- Keeps the battery pack down in the base of a portable ball launcher, also when it is turned over.
- Datum: middle of the pack's top face, mm.
- Pack: 56 wide (x), 70 long (y), 19 high, 145 g. It lies in a cradle that stops it sideways.
- Posts: one at either side, x ±35, y 0. Their tops stand 1.4 above the pack and have holes for 2.9 mm tapping screws.
- A foam cushion, 52 x 14 and 2 thick, goes between this part and the pack and is squeezed to 1.4.
- Load: 5 N upward from the pack, if the launcher is jerked while upside down.
- The owner must be able to remove it with a screwdriver.
- 50,000 a year; dry, indoors.

A bar across the two posts does the job. As a flat ABS strip, 16 mm wide and 2 mm thick, it would bow by about 1.5 mm under 5 N on the 70 mm span (5 × 70³ / (48 × 2,200 × 10.7)). That is more than the 0.6 mm by which the cushion is squeezed, and the pack would come loose.

So the bar is a shallow tray, 82 x 16 x 7 mm, with a 2 mm floor and 1.8 mm walls standing up round it. The walls cut the bow to about 0.1 mm and add little material. The floor is flat underneath and wide enough for the cushion.

Two 3.3 mm holes over the posts take the screws, whose heads sit inside the tray within easy reach of a screwdriver.

With all walls drawn one way and 1° of draft, it needs only a simple two-plate injection mould.

CAD program (build123d, mm):

```python
"""Battery clamp. Origin: middle of its underside, level with the posts' tops and so 1.4 above the pack's top face; z points up."""

from functools import cache
from math import radians, tan
from build123d import *

THIN = 1.8  # walls of the tray
DRAFT = 1  # degrees
CLEAR = 3.3
SEAT_T = 2
CLAMP_X = 35
CLAMP_W = 16
CLAMP_H = 7


def post(d, z0, z1, draft=DRAFT):
    """A round boss or hole, d across at z0, that narrows toward z1."""
    on, long = Plane((0, 0, z0), x_dir=(-1, 0, 0), z_dir=(0, 0, z1 - z0)), abs(z1 - z0)
    return Solid.make_cone(d / 2, d / 2 - long * tan(radians(draft)), long, on) if draft else Solid.make_cylinder(d / 2, long, on)


def slab(w, h, z0, z1, r=0, draft=DRAFT):
    """A block or pocket, w by h at z0 with corners of radius r, that narrows toward z1."""
    less = abs(z1 - z0) * tan(radians(draft))
    with BuildPart() as block:
        for z, inset in ((z0, 0), (z1, less)):
            with BuildSketch(Plane.XY.offset(z)):
                RectangleRounded(w - 2 * inset, h - 2 * inset, r - inset) if r else Rectangle(w - 2 * inset, h - 2 * inset)
        loft(ruled=True)
    return block.part


def clamp_room():
    return slab(2 * CLAMP_X + 12 - 2 * THIN, CLAMP_W - 2 * THIN, CLAMP_H, SEAT_T, 4 - THIN)


@cache
def make_battery_clamp():
    with BuildPart() as clamp:
        add(slab(2 * CLAMP_X + 12, CLAMP_W, CLAMP_H, 0, 4))
        add(clamp_room(), mode=Mode.SUBTRACT)
        with Locations((-CLAMP_X, 0), (CLAMP_X, 0)):
            add(post(CLEAR, 0, SEAT_T, 0), mode=Mode.SUBTRACT)
    return clamp.part


result = make_battery_clamp()
```
